A fibre plug needs a nut that fingers can turn to pull it against a threaded sleeve. It must never come off the plug, since one of the two on each unit sits inside a vacuum chamber.

Measure from the plug's shoulder, plus toward the back. The sleeve is 1/4-36 UNS outside, and its end bears on the shoulder. The plug has a 5.5 mm collar from +2.3 to +3.5, then a 4.6 mm neck. On one side of the unit a wider face blocks the way at +5.8. On the other, the nut slides on over a weld seam on the neck. Let it move at least 1 mm back from the collar.

During assembly the nut passes through a 9.5 mm hole. It carries 100 N of cable pull, sees 250 °C bakes, and may have no grease, plating or trapped gas. Quantity: 600 a year.

With grease and plating ruled out, bare 304 turned from bar suits the job; it is knurled, bored and tapped from the mouth. Its weak spot is galling: dry 304 can seize on a stainless sleeve, more so after a bake. Tighten it with fingers only, and inside the chamber pair it with a sleeve of another metal, such as phosphor bronze.

A 0.8 mm lip at the back does the holding. Its 4.85 mm bore clears the neck and its weld by 0.125 mm all round, which also lets gas out while the nut is loose, and cannot pass the 5.5 mm collar. In the 2.3 mm behind the collar it slides 1.5 mm.

The nut is 7.1 mm long. With the lip on the collar its mouth reaches 2.8 mm past the shoulder, which is four turns on the sleeve. The thread is 5 mm deep. Behind it, 1.3 mm at the 5.65 mm core diameter gives the tap its run-out and the collar room to turn.

Tight on a sleeve, the lip shuts against the collar, and the 30 mm³ of gas inside leaves along the thread. The spiral gap at the nut's thread crests, about 0.18 by 0.04 mm and 70 mm long, passes about 1.3 mm³/s in molecular flow. The pressure inside thus falls tenfold every 2.3 × 30 / 1.3 = 53 s, and the nut needs no vent hole.

The 7.6 mm body leaves 0.6 mm of wall over the thread, about 7 MPa at 100 N. Diamond knurling brings it to 7.9 mm for grip, and it still passes the hole.

The part in build123d (millimetres):

```python
"""Coupling nut. Lip on z = 0, mouth up."""

from math import pi
from build123d import *

EDGE = 0.15  # edge break
NECK_D = 4.6
THREAD_D = 6.35
THREAD_CORE = 5.65
NUT_D, NUT_L, NUT_THREAD_L = 7.6, 7.1, 5
KNURL_D, KNURL_TEETH, KNURL_ROWS = 7.9, 48, 10
KNURL_PITCH = 0.9  # along the axis
KNURL_FOOT, KNURL_CREST = 0.9, 0.4  # a diamond's foot and flat top, as shares of the pitch
LIP_PLAY = 0.25  # clears the neck's weld and the radius at the collar's root
LIP_BORE, LIP_T = NECK_D + LIP_PLAY, 0.8
UP = (Align.CENTER, Align.CENTER, Align.MIN)


def rims(piece, d):
    """The circular edges of one diameter, from low to high."""
    return piece.edges().filter_by(GeomType.CIRCLE).filter_by(lambda e: abs(2 * e.radius - d) < 1e-3).sort_by(Axis.Z)


def knurl_tooth():
    """One diamond of the knurl, pointing along +x, its foot just inside the nut."""
    with BuildPart() as tooth:  # its flanks are cut helical and drawn flat
        for d, share in (NUT_D - 0.02, KNURL_FOOT), (KNURL_D, KNURL_CREST):
            with BuildSketch(Plane.YZ.offset(d / 2)):
                across, along = share * pi * d / KNURL_TEETH / 2, share * KNURL_PITCH / 2
                Polygon((across, 0), (0, along), (-across, 0), (0, -along))
        loft(ruled=True)
    return tooth.part


tooth = knurl_tooth()
rows = [Location((0, 0, (row + 1) * KNURL_PITCH / 2), row * 180 / KNURL_TEETH) for row in range(KNURL_ROWS)]
with BuildPart() as nut:
    Cylinder(NUT_D / 2, NUT_L, align=UP)
    chamfer(rims(nut, NUT_D)[-1], EDGE)
    Hole(LIP_BORE / 2)
    with Locations((0, 0, NUT_L)):
        Hole(THREAD_CORE / 2, NUT_L - LIP_T)  # run-out for the tap; the collar turns in it
        Hole(THREAD_D / 2, NUT_THREAD_L)
    chamfer(rims(nut, THREAD_D)[-1], EDGE)
    with Locations(*rows), PolarLocations(0, KNURL_TEETH):
        add(tooth)

result = nut.part
```
